The two front posts of a palletizer's lift tower are H sections welded from plate, and each needs its flanges tied to the web at three levels on the front side, which makes 180 pieces a year. From the post's centre, the flanges' inner faces are 85.7 mm to each side, the web's face is 6.35 mm forward and the flange edges are 101.6 mm forward, with fillet welds of up to 10 mm leg in both corners. When the lift brake closes, a bracket on one outer flange pulls and pushes with up to 7.2 kN, 72 mm either side of the web.

Open flange tips can be pulled out of square by welding heat and by a bracket working on one edge. A flat plate across the section ties both tips to the web.

It is laser-cut from 9.53 mm S235, the same steel as the post, and welded in. At 171.4 mm wide it fills the space between the flanges. The two corners at the web are cut off by 22 mm, which clears the post's own 10 mm fillets. The front edge stops 6 mm behind the flange edges, leaving a ledge for the weld.

Each side still touches its flange over 67 mm. If one stiffener took the whole 7.2 kN, that edge would see 7,200 / (67 x 9.53) = 11 MPa, so thickness is not the limit.

The model, in OpenSCAD:

```openscad
// Post stiffener.

$fn = 96;

T10 = 9.53;
T13 = 12.7;
T16 = 15.88;
POST = 203.2;
POST_WEB = POST - 2 * T16;
SNIPE = 22;

linear_extrude(T10)
    polygon([
        [POST_WEB / 2 - SNIPE, -T13 / 2],
        [-POST_WEB / 2 + SNIPE, -T13 / 2],
        [-POST_WEB / 2, -T13 / 2 - SNIPE],
        [-POST_WEB / 2, 6 - POST / 2],
        [POST_WEB / 2, 6 - POST / 2],
        [POST_WEB / 2, -T13 / 2 - SNIPE]
    ]);
```
